Design the elbow body of a welding robot. Datum: elbow axis; x forward, y left, z up.
- Elbow reducer: seats at y −54 from the right, body 140, 38 deep, twelve M6 on 160. A rubber stop beside it takes an M12 at x 78, z 74.
- Its motor: seats at y 4, pilot 80, four M6 on 100.
- Forearm roll axis: along x at z 250. Two 100 × 125 × 13 bearings, closed by a ring at x 335 with eight M5 on 145.
- Roll gears: 160 wheel; countershafts at y 0, z 160 and y 42, z 140, in 37 × 12 and 24 × 6 bearings from x 230 and 232; rear cover at x 165.
- Feeder tray: z 104, four M8 at x −68 and −5, y −20 and 30.
- Covers: on y 50 and y 96.

The reducer peaks at 1,250 N m; the roll bearings see 600 N m of tilt. Grease inside, spatter outside. Keep it light: the shoulder carries it. Aluminium can't be heat-treated here. 1,200 a year.

Two drives at right angles and a closed gear room call for a cored casting. Weight counts, so it is A356, sand-cast, with both axes bored in the one piece so that they stay square.

The core leaves a 168 mm room for the 160 mm wheel, with 12 to 14 mm of wall beside it in a gearbox 194 mm wide. The elbow motor stands in a well from the left. The web between elbow and gearbox is hollowed from the same side to a floor of roughly 8 to 11 mm.

The alloy stays as cast, so the reducer's M6 threads are 20 mm deep and may be tightened to 12 kN each. Twelve of them at a friction of 0.12 hold 12 × 12 × 0.12 × 80 = 1,382 N m, against the peak of 1,250. That margin is thin, so tightening has to be controlled.

An O-ring seat at the reducer bore keeps the grease in. The countershafts' front seats are 1.5 mm deeper than their bearings, for wave washers.

The model, in FreeCAD:

```python
"""Elbow housing."""

import math
import FreeCAD as App
import Part
from FreeCAD import Vector

ELBOW_RISE = 250
CENTRE = [(0, 0)]
ROLL = [(0, ELBOW_RISE)]
DRAFT = math.tan(math.radians(1.5))
STOCK = 3  # on cast faces that are machined
LEAD_IN = 0.4
SHIM = 0.3  # as drawn; each is picked from a set in steps of 0.02, to set a mesh or to nip a bearing's ring by 0.03
PITCH = {3: 0.5, 4: 0.7, 5: 0.8, 6: 1, 8: 1.25, 10: 1.5, 12: 1.75, 16: 2}
GLAND_DEEP = 1.5
GLAND_WIDE = 2.7


def at(axis, level, u=0, v=0):
    """The point at that level along an axis; u and v are the other two coordinates, in the order x, y, z."""
    return Vector(*{"X": (level, u, v), "Y": (u, level, v), "Z": (u, v, level)}[axis])


def polar(radius, angle, about=(0, 0)):
    return about[0] + radius * math.cos(math.radians(angle)), about[1] + radius * math.sin(math.radians(angle))


def ring(count, across, start=0, about=(0, 0)):
    return [polar(across / 2, start + 360 * k / count, about) for k in range(count)]


def grid(us, vs):
    return [(u, v) for u in us for v in vs]


def oblong(u0, u1, v0, v1, r=0):
    return [(u0, v0, r), (u1, v0, r), (u1, v1, r), (u0, v1, r)]


def both_sides(half):
    """An outline from its half on the side of positive u."""
    return half + [(-u, v, r) for u, v, r in half[::-1] if u]


def corner_arcs(corners, inset=0):
    """Start, middle, end and signed radius of the arc at each corner (u, v, radius) of an outline moved in by inset."""
    points = [Vector(u, v, 0) for u, v, _ in corners]
    sense = math.copysign(1, sum(a.cross(b).z for a, b in zip(points, points[1:] + points[:1])))
    arcs = []
    for k, p in enumerate(points):
        a, b = (p - points[k - 1]).normalize(), (points[(k + 1) % len(points)] - p).normalize()
        turn = math.atan2(a.cross(b).z, a.dot(b))
        hand = math.copysign(1, turn)
        p = p + Vector(-a.y - b.y, a.x + b.x, 0) * (sense * inset / (1 + a.dot(b)))
        r = max(corners[k][2] - inset * hand * sense, 0.5) if corners[k][2] else 0
        reach = r * math.tan(abs(turn) / 2)
        arcs.append((p - a * reach, p + (b - a).normalize() * (r / math.cos(turn / 2) - r), p + b * reach, r * hand))
    return arcs


def outline(axis, level, corners, inset=0):
    arcs = [([at(axis, level, p.x, p.y) for p in arc[:3]], arc[3]) for arc in corner_arcs(corners, inset)]
    edges = []
    for (points, r), (following, _) in zip(arcs, arcs[1:] + arcs[:1]):
        if r:
            edges.append(Part.Arc(*points).toShape())
        edges.append(Part.LineSegment(points[2], following[0]).toShape())
    return Part.Wire(edges)


def prism(axis, low, high, corners):
    return Part.Face(outline(axis, low, corners)).extrude(at(axis, high - low))


def lofted(axis, sections):
    """A body through sections (level, corners)."""
    return Part.makeLoft([outline(axis, level, corners) for level, corners in sections], True, True)


def slab(axis, low, high, corners, parting, edge=0):
    """An outline with draft both ways from the parting, rounded at the ends that lie away from it."""
    levels = [low, parting, high] if low < parting < high else [low, high]
    solid = Part.makeLoft([outline(axis, h, corners, abs(h - parting) * DRAFT) for h in levels], True, True)
    if not edge:
        return solid
    ends = [h for h in (low, high) if h != parting]
    return solid.makeFillet(edge, [e for e in solid.Edges if any(abs(e.CenterOfMass.dot(at(axis, 1)) - h) < 1e-3 for h in ends)])


def rod(axis, start, end, spot, d, d_end=None):
    """A cylinder, or a cone if its far end differs."""
    base, direction = at(axis, start, *spot), at(axis, end - start)
    if d_end is not None:
        return Part.makeCone(d / 2, d_end / 2, abs(end - start), base, direction)
    return Part.makeCylinder(d / 2, abs(end - start), base, direction)


def cut_facets(solid, points):
    """Takes the corner beyond three points off a solid, on its left and on its right."""
    for side in (1, -1):
        a, b, c = (Vector(x, side * y, z) for x, y, z in points)
        normal = (b - a).cross(c - a)
        solid = solid.cut(Part.makeCylinder(400, 400, a, normal * math.copysign(1, side * normal.y)))
    return solid


def faced(name, side, level, corners, stock=STOCK + 2):
    """A flat inside an outline whose corners have the cutter's radius."""
    return "face", name, side[1], level + (stock if side[0] == "+" else -stock), level, corners, None


def bored(name, axis, start, end, spots, d):
    return "bore", name, axis, start, end, spots, d


def sealed(name, axis, start, end, spots, d):
    """A pilot bore with an O-ring's seat at its mouth."""
    floor = start + math.copysign(GLAND_DEEP, end - start)
    return bored("O-ring seat", axis, start, floor, spots, d + 2 * GLAND_WIDE), bored(name, axis, floor, end, spots, d)


def drilled(name, axis, start, end, spots, d):
    return "drill", name, axis, start, end, spots, d


def sunk(name, axis, start, end, spots, d):
    return "sink", name, axis, start, end, spots, d


def reamed(name, axis, start, end, spots, d):
    return "ream", name, axis, start, end, spots, d


def tapped(name, axis, start, end, spots, d):
    return "tap", name, axis, start, end, spots, d


def pilot_hole(kind, size):
    """Diameter of the drill that goes before a tap or reamer, and how much deeper it goes."""
    if kind == "tap":
        return round(size - PITCH[size], 2), 2 * PITCH[size]
    return (round(size - 0.21, 1), 1) if kind == "ream" else (size, 0)


def machine(solid, cuts):
    """Takes the features out of a solid."""
    for kind, name, axis, start, end, spots, size in cuts:
        if kind == "face":
            solid = solid.cut(prism(axis, start, end, spots))
            continue
        r, depth = size / 2, abs(end - start)
        wall = [(r + LEAD_IN, 0), (r, LEAD_IN), (r, depth)] if kind == "bore" else [(r, 0), (r, depth)]
        if kind in ("drill", "tap", "ream"):
            d, more = pilot_hole(kind, size)
            wall += [(d / 2, depth), (d / 2, depth + more)] if more else []
            depth += more + d / 2 * math.tan(math.radians(20))
        inward = math.copysign(1, end - start)
        holes = []
        for u, v in spots:
            points = [at(axis, start + inward * h, u + x, v) for x, h in [(0, 0), *wall, (0, depth), (0, 0)]]
            section = Part.Face(Part.makePolygon(points))
            holes.append(section.revolve(at(axis, start, u, v), at(axis, 1), 360))
        solid = solid.cut(holes)
    return solid.removeSplitter()


def centres(a, b):
    return a[0] * (a[1] + b[1]) / 2


class MEDIUM:
    """Servo, 1 kW, 4 N m."""
    pilot, circle, screw = 80, 100, 6


class RAISE:
    """J3 reducer, size 50, 500 N m."""
    seat, body, length = 18, 140, 55
    case_screws, case_screw = ring(12, 160, 15), 6
    hub = 25


def servo_screws(servo):
    return ring(4, servo.circle, 45)


ARM_FACE = -72  # the elbow reducer's output face
DISH_SOCKET = ((227, 43), 215)
DISH_FOOT = (20, 33)


def socket_bracket_screws(corner, angle, foot):
    return [polar(reach, angle, corner) for reach in foot]


RAISE_BUFFER = (78, 74)
RAISE_SEAT, RAISE_FLOOR, RAISE_MOTOR_Y = ARM_FACE + RAISE.seat, ARM_FACE + RAISE.length + 1, 4
NECK_LEFT, TRAY_SEAT, TRAY_SCREWS = 50, 104, grid((-68, -5), (-20, 30))
GEARBOX_REAR, GEARBOX_FLOOR, GEARBOX_FRONT, GEARBOX_HALF = 165, 230, 335, 98
NECK = [(-93, -93, 92), (55, -93, 150), (250, 38, 200), (312, 180, 15), (180, 180, 5), (180, 88, 6), (22, 88, 6), (14, TRAY_SEAT + 4, 4), (-93, TRAY_SEAT + 4, 14)]
MOTOR_WELL = oblong(-58, 60, -54, 76, 16)
DISH = [(88, -58, 12), (226, 38, 20), (238, 62, 4), (150, 62, 6), (142, 76, 6), (88, 76, 12)]
GEARBOX = both_sides([(0, 64, 300), (76, 68, 28), (GEARBOX_HALF, 170, 100), (GEARBOX_HALF, 307, 97), (0, 364, 97)])
GEARBOX_NOSE = both_sides([(0, 146, 60), (48, 158, 40), (84, 205, 60), (84, 299, 83), (0, 348, 83)])
RIDGE = [(GEARBOX_REAR - 2, 300, 0), (330, 300, 0), (330, 328, 6), (262, 370, 20), (GEARBOX_REAR - 2, 366, 0)]
ROLL_TEETH, WHEEL_TEETH, PINION_TEETH = (1.25, 126), (1.25, 56), (1.25, 18)  # module, count
SECOND_SHAFT = polar(centres(ROLL_TEETH, PINION_TEETH), -90, ROLL[0])
FIRST_SHAFT = polar(centres(WHEEL_TEETH, PINION_TEETH), -25, SECOND_SHAFT)
ROLL_BEARING, SHAFT_BEARING, LAST_BEARING = (100, 125, 13), (12, 24, 6), (12, 37, 12)  # 71820, 6901, and a 6301 for the 2.7 kN beside the last pinion
RING_SPIGOT = GEARBOX_FRONT - 2
ROLL_SEAT = RING_SPIGOT - SHIM - 2 * ROLL_BEARING[2]
ROLL_RING_SCREWS = ring(8, 145, 22.5)
GEAR_COVER_SCREWS = [polar(90.5, a, ROLL[0]) for a in (-25, 20, 65, 115, 160, 205)] + [(-80, 150), (73, 101), (-73, 101)]
GEAR_COVER_PINS, GEAR_COVER_LOW = [polar(90.5, 42, ROLL[0]), (-78, 180)], 92
ELBOW_COVER_SCREWS = [(-82, 20), (-10, -76), (50, -66)]
FACET_COVER_Y, FACET_COVER_SCREWS = GEARBOX_HALF - 2, [(288, 222), (180, 228)]
RAISE_SEAL = (RAISE.hub, 40, 7)
RAISE_PORTS, RAISE_PORT_LEVEL = [("Z", (10, RAISE_FLOOR + 2)), ("X", (RAISE_FLOOR + 2, 10))], -93
ELBOW_PLUG, ELBOW_PLUG_SEAT = (282, 48), 326
ROLL_DRAIN = (208, 132)
ROLL_DRAIN_SEAT = -84
WAVE_ROOM = 1.5  # in front of each countershaft's bearing, for a wave washer
NOSE_FACET = [(308, 52, 316), (272, 90, 283), (308, 83, 262)]
CHIN_CLIP, CHIN_SEAT, CHIN_WAY = (-34, 78), 286, (23, 57)
DISH_DRAINS, GEARBOX_FIXTURE = [(126, -12), (126, 58), (205, 44)], ring(4, 138, 45, ROLL[0])
ELBOW_CUTS = [
    drilled("fixture and drain holes", "Y", RAISE_SEAT - STOCK, RAISE_SEAT + 9, DISH_DRAINS, 8.5),
    drilled("fixture holes", "X", GEARBOX_FRONT + 5, 289, GEARBOX_FIXTURE, 6),
    faced("J3 reducer face", "-Y", RAISE_SEAT, oblong(-105, 115, -115, 125, 10)),
    *sealed("J3 reducer seat", "Y", RAISE_SEAT, RAISE_FLOOR, CENTRE, RAISE.body),
    tapped("J3 case screws", "Y", RAISE_SEAT, RAISE_SEAT + 20, RAISE.case_screws, RAISE.case_screw),
    tapped("J3 buffer screw", "Y", RAISE_SEAT, RAISE_SEAT + 30, [RAISE_BUFFER], 12),
    sunk("J4 drain seat", "Y", -GEARBOX_HALF, ROLL_DRAIN_SEAT, [ROLL_DRAIN], 18),
    tapped("J4 drain", "Y", ROLL_DRAIN_SEAT, ROLL_DRAIN_SEAT + 14, [ROLL_DRAIN], 8),
    drilled("J4 drain way", "Y", ROLL_DRAIN_SEAT + 14, -40, [ROLL_DRAIN], 6),
    *(tapped("J3 grease port", axis, RAISE_PORT_LEVEL, RAISE_PORT_LEVEL + 13, [spot], 8) for axis, spot in RAISE_PORTS),
    *(drilled("J3 grease way", axis, RAISE_PORT_LEVEL + 13, -68, [spot], 6) for axis, spot in RAISE_PORTS),
    faced("faceted cover seat", "+Y", FACET_COVER_Y, oblong(140, 304, 135, 290, 10), 3),
    faced("motor cover seat", "+Y", NECK_LEFT, oblong(-105, 100, -115, 130, 10)),
    faced("socket bracket seat", "+Y", NECK_LEFT, oblong(176, 243, -6, 61, 10)),
    tapped("socket bracket screws", "Y", NECK_LEFT, NECK_LEFT - 9, socket_bracket_screws(*DISH_SOCKET, DISH_FOOT), 5),
    faced("J3 motor seat", "+Y", RAISE_MOTOR_Y, oblong(-49, 49, -49, 49, 10)),
    faced("wire notch", "+Y", 22, oblong(40, 110, 30, 66, 10), 30),
    bored("J3 motor pilot", "Y", RAISE_MOTOR_Y, RAISE_MOTOR_Y - 4, CENTRE, MEDIUM.pilot),
    bored("J3 seal seat", "Y", RAISE_MOTOR_Y - 4, RAISE_MOTOR_Y - 15, CENTRE, RAISE_SEAL[1]),
    bored("J3 input way", "Y", RAISE_MOTOR_Y - 15, RAISE_FLOOR - 1, CENTRE, 32),
    tapped("J3 motor screws", "Y", RAISE_MOTOR_Y, RAISE_MOTOR_Y - 12, servo_screws(MEDIUM), MEDIUM.screw),
    tapped("motor cover screws", "Y", NECK_LEFT, NECK_LEFT - 11, ELBOW_COVER_SCREWS, 5),
    tapped("faceted cover screws", "Y", FACET_COVER_Y, FACET_COVER_Y - 11, FACET_COVER_SCREWS, 5),
    faced("tray seat", "+Z", TRAY_SEAT, oblong(-115, 35, -80, 75, 10)),
    tapped("tray screws", "Z", TRAY_SEAT, TRAY_SEAT - 19, TRAY_SCREWS, 8),
    sunk("grease inlet seat", "Z", ELBOW_PLUG_SEAT + 16, ELBOW_PLUG_SEAT, [ELBOW_PLUG], 13),
    tapped("grease inlet", "Z", ELBOW_PLUG_SEAT, ELBOW_PLUG_SEAT - 11, [ELBOW_PLUG], 6),
    drilled("grease way", "Z", ELBOW_PLUG_SEAT - 11, 298, [ELBOW_PLUG], 4),
    *(faced("foot of the gear cover face", side, level, oblong(GEARBOX_REAR - 21, GEARBOX_REAR, GEAR_COVER_LOW - 9, 125, 10), 93) for side, level in (("-Y", 1), ("+Y", -1))),
    faced("gear cover face", "-X", GEARBOX_REAR, oblong(-190, 190, TRAY_SEAT + 7, 390, 40), 7),
    bored("first countershaft seat", "X", GEARBOX_FLOOR, GEARBOX_FLOOR + 2 + SHAFT_BEARING[2] + WAVE_ROOM, [FIRST_SHAFT], SHAFT_BEARING[1]),
    bored("second countershaft seat", "X", GEARBOX_FLOOR, GEARBOX_FLOOR + LAST_BEARING[2] + WAVE_ROOM, [SECOND_SHAFT], LAST_BEARING[1]),
    reamed("cover dowels", "X", GEARBOX_REAR, GEARBOX_REAR + 10, GEAR_COVER_PINS, 6),
    tapped("gear cover screws", "X", GEARBOX_REAR, GEARBOX_REAR + 13, GEAR_COVER_SCREWS, 5),
    faced("bearing ring face", "+X", GEARBOX_FRONT, oblong(-150, 150, 140, 360, 31.5), 7),
    bored("J4 bearing seat", "X", GEARBOX_FRONT, ROLL_SEAT, ROLL, ROLL_BEARING[1]),
    tapped("bearing ring screws", "X", GEARBOX_FRONT, GEARBOX_FRONT - 14, [(y, z + ELBOW_RISE) for y, z in ROLL_RING_SCREWS], 5),
    faced("clip seat", "+X", CHIN_SEAT, oblong(-60, 12, 58, 122, 10), 7),
    tapped("clip screw", "X", CHIN_SEAT, CHIN_SEAT - 11, [CHIN_CLIP], 6),
    sunk("harness way", "X", 272, 200, [CHIN_WAY], 36),
]


def elbow_casting():
    gearbox = lofted("X", [(GEARBOX_REAR - 8, GEARBOX), (258, GEARBOX), (308, GEARBOX_NOSE)])
    gearbox = cut_facets(gearbox, NOSE_FACET)
    gearbox = gearbox.fuse(rod("X", 300, GEARBOX_FRONT + 8, ROLL[0], 160)).removeSplitter()
    gearbox = gearbox.common(slab("Y", -110, 110, oblong(GEARBOX_REAR - 5, GEARBOX_FRONT + 5, 0, 400), 0))

    housing = slab("Y", RAISE_SEAT - STOCK, NECK_LEFT + 2, NECK, 0, 2)
    housing = housing.cut(slab("Y", RAISE_MOTOR_Y + STOCK, 60, MOTOR_WELL, 60, 3))
    housing = housing.cut(rod("Y", RAISE_SEAT - 4, RAISE_FLOOR - STOCK, (0, 0), RAISE.body - 6, RAISE.body - 9))
    for body in (
        gearbox,
        slab("Y", -24, 24, RIDGE, 0),
        rod("Y", 70, FACET_COVER_Y + 2, FACET_COVER_SCREWS[0], 20, 17),
        slab("Y", -47, 0, [(250, 64, 2), (CHIN_SEAT + STOCK, 67, 5), (CHIN_SEAT + STOCK, 92, 5), (262, 98, 2)], 0),
        slab("Y", 60, 88, oblong(300, 334, 238, 262, 4), 60, 2),  # zero mark
    ):
        housing = housing.fuse(body).removeSplitter()
    return housing


def elbow_core(past=8):
    core = rod("X", GEARBOX_REAR - past, GEARBOX_FLOOR, ROLL[0], 168)
    core = core.fuse(prism("X", GEARBOX_REAR - past, GEARBOX_FLOOR, oblong(-44, 82, 100, 215, 38))).removeSplitter()
    core = core.fuse(rod("X", GEARBOX_FLOOR, 290, ROLL[0], 150)).removeSplitter()
    core = core.cut(rod("X", GEARBOX_FLOOR, GEARBOX_FLOOR + 19, SECOND_SHAFT, LAST_BEARING[1] + 16))
    return core.fuse(rod("X", 290, GEARBOX_FRONT + past, ROLL[0], 117)).removeSplitter()


def dish_core():
    return slab("Y", RAISE_SEAT + 8, NECK_LEFT + 3, DISH, 0)


def dish_bosses():
    return [rod("Y", NECK_LEFT - 16, NECK_LEFT + 1.5, spot, 15) for spot in socket_bracket_screws(*DISH_SOCKET, DISH_FOOT)]


housing = elbow_casting()
housing = housing.cut(elbow_core())
housing = housing.cut(dish_core().cut(dish_bosses())).removeSplitter()
housing = machine(housing, ELBOW_CUTS)

result = housing
Part.show(result)
```
